Between the deck of a robot's pedestal and the flange that carries the arm, a hollow riser is needed. Heights count from the deck, angles about the upright axis.

- The flange's underside lies at 151 mm, and the flange is 510 mm across. Both neighbours are flat steel.
- The riser must clear four M16 threads on a 366 mm circle above, and 18 mm screw recesses on a 580 mm circle below.
- At 40°, a gloved hand with a plug of 95 × 45 mm must get in. A curved cover, 52° wide, from 15 to 136 mm high, closes this way; its M5 screws sit at 17° and 63°, 75.5 mm high.
- Two switches with M12×1 threads: 112° and 132°, 80 mm high.
- Four M10 lifting eyes: 75°, 165°, 255° and 345°, 45 mm high. They lift deck, riser and flange, 100 kg together.
- From the arm: 1.5 kN m of tilt, 3.2 kN m of twist.
- 300 a year.

Both neighbours are steel plates, so a welded steel shell is the simplest riser. It is cut flat by laser with its hand hole, rolled, welded along one seam, and then tapped.

At 410 mm outside with a 10 mm wall, the inside is 390 mm, which passes 4 mm outside the M16 holes. The deck's screw recesses lie well outside. The wall is set by the threads: an M10 lifting eye gets 10 mm of engagement without a welded nut. The loads need far less, as 1.5 kN m of tilt gives under 2 MPa even beside the hand hole.

The hand hole spans 40° and runs from 27 to 124 mm high: 133 mm wide at the inner wall and 97 mm high. It leaves a 27 mm band above and below, and the cover overlaps it by 12 mm at both. The seam lies at 90°, 15° from the nearest thread.

The lifting eyes hang from a cross-shaped spreader, on slings that lean outward at 45°. The eyes reach about 45 mm out from the wall, but the flange above overhangs it by 50 mm, so slings led straight up, or to a single hook, would bear on its edge. The spreader has its four hooks on a 1060 mm circle, and each sling is 425 mm long with its shackles, which puts the hooks 300 mm above the eyes. From its eye up to the flange's underside, a sling rises 106 mm and so moves out by 106 mm; there it passes about 80 mm outside the flange's edge. If only two eyes carry the 100 kg, each takes 50 kg / cos 45° = 71 kg, and an M10 eye bolt to DIN 580 may take 170 kg at this angle. The eyes are shimmed so that their rings stand upright when tight. The assembly instructions must call for this spreader.

The part in CadQuery (millimetres):

```python
"""Drum."""

import math
import cadquery as cq


def polar(r, angle):
    return r * math.cos(math.radians(angle)), r * math.sin(math.radians(angle))


def radial(angle):
    """The upright plane through the axis that looks out at that angle."""
    return cq.Plane(origin=(0, 0, 0), xDir=(*polar(1, angle + 90), 0), normal=(*polar(1, angle), 0))


COLUMN_D = 620
DRUM_D, DRUM_WALL, DRUM_H, SEAM = 410, 10, 151, 0.4
HAND_HOLE = (40, 40, 27, 124)


def in_the_drum(angle, z, d):
    return (
        cq.Workplane(radial(angle))
        .workplane(offset=DRUM_D / 2)
        .center(0, z)
        .circle(d / 2)
        .extrude(-(DRUM_WALL + 1))
    )


DRUM_TAPS = [in_the_drum(angle, 45, 10) for angle in range(75, 360, 90)]  # for the lifting eyes, whose slings lean outward at 45 degrees to clear the flange; screws close them
HAND_TAPS = [in_the_drum(HAND_HOLE[0] + side * 23, DRUM_H / 2, 5) for side in (1, -1)]
BUTTON_TAP, SELECTOR_TAP = in_the_drum(112, 80, 12), in_the_drum(132, 80, 12)  # for the two switches


def rolled(d, wall, high):
    """A rolled shell with its seam on +y."""
    seam = cq.Workplane("XY").center(0, d / 2).rect(SEAM, 4 * wall).extrude(high)
    return cq.Workplane("XY").circle(d / 2).circle(d / 2 - wall).extrude(high).cut(seam)


def sector(middle, wide, z0, z1):
    return (
        cq.Workplane("XY")
        .workplane(offset=z0)
        .polyline([(0, 0), polar(COLUMN_D, middle - wide / 2), polar(COLUMN_D, middle + wide / 2)])
        .close()
        .extrude(z1 - z0)
    )


drum = rolled(DRUM_D, DRUM_WALL, DRUM_H).cut(sector(*HAND_HOLE))
for tap in (*DRUM_TAPS, *HAND_TAPS, BUTTON_TAP, SELECTOR_TAP):
    drum = drum.cut(tap)

result = drum
```
